This spring contact joins one pin of a plug-in relay to a circuit board and carries 10 A. We need 220,000 a year, and our dies make straight bends only.

Measure from the pin's axis at the board's top face, x outward. The pin is 2.36 mm in diameter and comes down from height 15.3 to 5.3. Withdrawing it should take roughly 1.5 to 7 N.

The contact goes up into a moulded chamber between heights 2.2 and 10.5. The chamber is 6.7 mm wide at its outer wall, x = 3.3, where 1.4 mm radii round its corners, and narrows to a round inner end of 2.25 mm radius about x = -0.1. Above it is a mouth 4.7 mm wide, reaching x = 2.7, with the same round inner end. At the bottom a notch 3.3 mm wide reaches x = 3.9, up to height 3.6.

The board is 1.6 mm thick. Its plated slot, 2.6 x 1 mm, is centred at x = 5.475 with the long side across x. Solder ends may project 2 mm below.

Phosphor bronze is springy and conducts well enough: the 3 x 0.4 mm back has about 1 milliohm over 10 mm, so it loses 0.1 W at 10 A. A progressive die finishes the part, which is then tinned.

Three leaves centre the pin, where two would let it slip sideways. A tongue rises from the back, and a folded band carries two wings. They leave a 1.94 mm circle, which the pin opens to 2.36 mm. I estimate 3 N per leaf, so 2.7 to 5.4 N to withdraw at a friction of 0.3 to 0.6; this needs a test.

A bell mouth can't be made with straight bends, so the lips lean out by 30° and the wings' corners are rounded.

The tail steps outward to the slot. It is 2.2 mm wide, with 3 mm shoulders that stand on the board and set the height. Its chamfered tip ends 1.8 mm below the board.

The model, in FreeCAD:

```python
"""Contact."""

import FreeCAD as App
import Part
from FreeCAD import Vector
from math import copysign, cos, radians, sin

BOARD_T = 1.6
TAIL_CIRCLE = 30
LEAD_OUT = 1.8                           # solder ends below the board
BOARD_TOP = LEAD_OUT + BOARD_T
PIN_D = 2.36
PIN_CIRCLE = 19.05
FACE_Z = 15.3                            # top of the mouth, where the pin enters
CAVITY_D = 4.5
STOCK, SPINE_W, BACK_X = 0.4, 3, 2.7
BEND_R = 4 * STOCK                       # bends along the grain of the strip
MID_R = BEND_R + STOCK / 2
CORNER_R = 2 * STOCK                     # bends across the grain
CORNER_ANGLE, CORNER_FLAT, WING_ANGLE = 100, 0.45, 118    # two bends turn the band from its back to a wing
BAND_Z, ROOT_Z, ROOT_R = (3.9, 7.4), 7.9, 0.5     # band and the roots of the leaves
GRIP = PIN_D - 0.42                      # circle between the leaves at rest; each presses the pin with about 3 N
FLARE_ANGLE, TAPER_Z = 30, 11.5
TONGUE_W, TONGUE_LEAN, TONGUE_LIP = 1.8, 25, 1
WING_W, WING_LEAN, WING_LIP = 2.5, 5.5, 0.55
WING_MID, WING_HEEL = 0.15, 1            # middle of the wing and end of the band, toward the seam
CROWN_R = 1.2
STEP_ANGLE, TIP_W, TIP_CHAMFER = 65, 2.2, 0.5     # the tail's shoulders stand on the board
TAIL_X = (TAIL_CIRCLE - PIN_CIRCLE) / 2
X, Y, Z = Vector(1, 0, 0), Vector(0, 1, 0), Vector(0, 0, 1)
CORNER = App.Rotation(Z, -WING_ANGLE).multVec(            # centre of the second bend, with x square to the wing
    Vector(BACK_X - CORNER_R, SPINE_W / 2, 0)
    + App.Rotation(Z, CORNER_ANGLE).multVec(Vector(0, CORNER_FLAT, 0)))


def slant(step, angle):
    """Straight length between two opposite bends that set the strip over by step."""
    return (step - 2 * MID_R * (1 - cos(radians(angle)))) / sin(radians(angle))


STEP_L = slant(TAIL_X - BACK_X - STOCK / 2, STEP_ANGLE)
STEP_H = 2 * MID_R * sin(radians(STEP_ANGLE)) + STEP_L * cos(radians(STEP_ANGLE))
SPINE = [(BOARD_TOP, STEP_ANGLE), (STEP_L, -STEP_ANGLE), (ROOT_Z - STEP_H, TONGUE_LEAN),
         (slant(BACK_X - GRIP / 2, TONGUE_LEAN), -TONGUE_LEAN - FLARE_ANGLE), (TONGUE_LIP, 0)]
WING = [(ROOT_Z - BAND_Z[0], WING_LEAN),
        (slant(CORNER.x + CORNER_R - GRIP / 2, WING_LEAN), -WING_LEAN - FLARE_ANGLE), (WING_LIP, 0)]


def strip(point, way, steps, radius):
    """Section of the strip in XY along straights and bends, and the end of its middle line."""
    side = Vector(-way.y, way.x, 0) * (STOCK / 2)
    start = Part.makeLine(point - side, point + side)
    left_skin, right_skin = [], []
    for length, angle in steps:
        if length:
            end = point + way * length
            left_skin.append(Part.makeLine(point + side, end + side))
            right_skin.append(Part.makeLine(end - side, point - side))
            point = end
        if angle:
            centre = point + Vector(-way.y, way.x, 0) * copysign(radius, angle)
            half, full = App.Rotation(Z, angle / 2), App.Rotation(Z, angle)
            arm = point + side - centre
            left_skin.append(Part.Arc(centre + arm, centre + half.multVec(arm),
                                      centre + full.multVec(arm)).toShape())
            arm = point - side - centre
            right_skin.append(Part.Arc(centre + full.multVec(arm), centre + half.multVec(arm),
                                       centre + arm).toShape())
            point = centre + full.multVec(point - centre)
            way = full.multVec(way)
            side = full.multVec(side)
    end = Part.makeLine(point + side, point - side)
    return Part.Face(Part.Wire([start] + left_skin + [end] + right_skin[::-1])), point


def upright(section, width):
    """Strip of the given width about the XZ plane, from its section drawn in XY."""
    solid = section.translated(Vector(0, 0, -width / 2)).extrude(Vector(0, 0, width))
    return solid.rotated(Vector(0, 0, 0), X, 90)


def plate(points, depth):
    """Outline of (y, z) points, extruded along x from the YZ plane."""
    corners = [Vector(0, y, z) for y, z in points]
    return Part.Face(Part.makePolygon(corners + corners[:1])).extrude(Vector(depth, 0, 0))


spine, _ = strip(Vector(TAIL_X, -BOARD_TOP, 0), Y, SPINE, MID_R)
leaf, tip = strip(Vector(CORNER.x + CORNER_R + STOCK / 2, BAND_Z[0], 0), Y, WING, MID_R)
seam = WING_MID + WING_W / 2

outline = plate([(CORNER.y, BAND_Z[0]), (WING_HEEL, BAND_Z[0]), (WING_HEEL, BAND_Z[1]),
                 (seam, TAPER_Z), (seam, FACE_Z), (seam - WING_W, FACE_Z), (seam - WING_W, TAPER_Z),
                 (CORNER.y + ROOT_R, BAND_Z[1]), (CORNER.y, BAND_Z[1])], CAVITY_D)
root = Vector(CAVITY_D / 2, CORNER.y + ROOT_R, BAND_Z[1])
outline = outline.makeFillet(ROOT_R, [e for e in outline.Edges if (e.CenterOfMass - root).Length < 1e-3])
wing = upright(leaf, 2 * WING_W).common(outline)

# crown
x, w, r = -2 * STOCK, WING_W / 2, CROWN_R
near, far = r * (1 - cos(radians(45))), w - r
crown = Part.Wire([
    Part.makeLine(Vector(x, -WING_W, -r), Vector(x, -w, -r)),
    Part.Arc(Vector(x, -w, -r), Vector(x, near - w, -near), Vector(x, -far, 0)).toShape(),
    Part.makeLine(Vector(x, -far, 0), Vector(x, far, 0)),
    Part.Arc(Vector(x, far, 0), Vector(x, w - near, -near), Vector(x, w, -r)).toShape(),
    Part.makeLine(Vector(x, w, -r), Vector(x, WING_W, -r)),
    Part.makeLine(Vector(x, WING_W, -r), Vector(x, WING_W, r)),
    Part.makeLine(Vector(x, WING_W, r), Vector(x, -WING_W, r)),
    Part.makeLine(Vector(x, -WING_W, r), Vector(x, -WING_W, -r)),
])
crown = Part.Face(crown).extrude(Vector(4 * STOCK, 0, 0))
crown.Placement = App.Placement(Vector(tip.x, WING_MID, tip.y), App.Rotation(Y, FLARE_ANGLE))
wing = wing.cut(crown)

# corner of the band
corner, _ = strip(CORNER + Vector(CORNER_R + STOCK / 2, 0, 0), Vector(0, -1, 0),
                  [(0, CORNER_ANGLE - WING_ANGLE), (CORNER_FLAT, -CORNER_ANGLE)], CORNER_R + STOCK / 2)
corner = corner.translated(Vector(0, 0, BAND_Z[0])).extrude(Vector(0, 0, BAND_Z[1] - BAND_Z[0]))
wing = wing.fuse(corner).removeSplitter()
left = wing.rotated(Vector(0, 0, 0), Z, WING_ANGLE)
right = wing.mirror(Vector(0, 0, 0), Y).rotated(Vector(0, 0, 0), Z, -WING_ANGLE)

# tail, back and tongue
half = [(TIP_W / 2 - TIP_CHAMFER, -BOARD_TOP), (TIP_W / 2, TIP_CHAMFER - BOARD_TOP),
        (TIP_W / 2, 0), (SPINE_W / 2, 0), (SPINE_W / 2, BAND_Z[1]), (TONGUE_W / 2, TAPER_Z),
        (TONGUE_W / 2, FACE_Z)]
contact = upright(spine, 2 * SPINE_W).common(
    plate(half + [(-y, z) for y, z in reversed(half)], TAIL_X + STOCK))
contact = contact.multiFuse([left, right]).removeSplitter()

result = contact
Part.show(result)
```
